Under the basin, a nut clamps a tap's threaded shank, and this part lies between nut and deck. Its datum is the deck's underside, with a hole of 28 to 30 mm. The shank is 20.955 mm across. Under the thinnest deck a rubber cone, up to 30 mm wide, hangs 3 mm out of the hole and must not be pressed. The nut's flange is 38 mm across and turns against the part while the clamp rises to 1.5 kN. At most 6 mm of the shank's length can be given up here. The place is damp, the nut is tightened by hand from below, and the rough ceramic must not be chipped. The order is 20,000 a year.

The nut has to slip while the deck stays unharmed, which points to a smooth plastic. Acetal is slippery and takes the damp; at this volume it is injection moulded.

The shape is a top hat, 5 mm high. A recess 31 mm wide and 3.2 mm deep faces the deck and takes the rubber cone with 0.2 mm to spare.

Outside the recess a solid rim reaches to 40 mm. It stands beyond the edge of a 30 mm hole and has some 490 mm² on the deck, so 1.5 kN makes 3.1 MPa. The nut's flange overlaps the rim by 3.5 mm all round, so the clamp passes straight through it and does not bend the 1.8 mm floor.

The floor only centres the part, with a 21.4 mm hole round the shank. Draft is 1°, the recess has a 0.6 mm radius in its corner, and the gate is at the rim.

CAD program (CadQuery, mm):

```python
"""Deck washer.

The origin is the middle of the face that the nut turns against; z runs up, and the deck's underside is at z = WASHER_H.
"""

from math import radians, tan
import cadquery as cq

WASHER_D, WASHER_ID, WASHER_H, WASHER_RECESS, WASHER_FLOOR, WASHER_DRAFT = 40, 21.4, 5, 31, 1.8, 1


def drafted(d, length, angle):
    """What is left of a diameter after a length of draft."""
    return d - 2 * length * tan(radians(angle))


washer = (
    cq.Workplane("XZ")
    .moveTo(WASHER_ID / 2, 0)
    .lineTo(WASHER_D / 2, 0)
    .lineTo(drafted(WASHER_D, WASHER_H, WASHER_DRAFT) / 2, WASHER_H)
    .lineTo(WASHER_RECESS / 2, WASHER_H)
    .lineTo(drafted(WASHER_RECESS, WASHER_H - WASHER_FLOOR, WASHER_DRAFT) / 2, WASHER_FLOOR)
    .lineTo(WASHER_ID / 2, WASHER_FLOOR)
    .close()
    .revolve(360, (0, 0, 0), (0, 1, 0))
    # the corner between the recess wall and its floor
    .edges(cq.selectors.RadiusNthSelector(1))
    .fillet(WASHER_FLOOR / 3)
)

result = washer
```
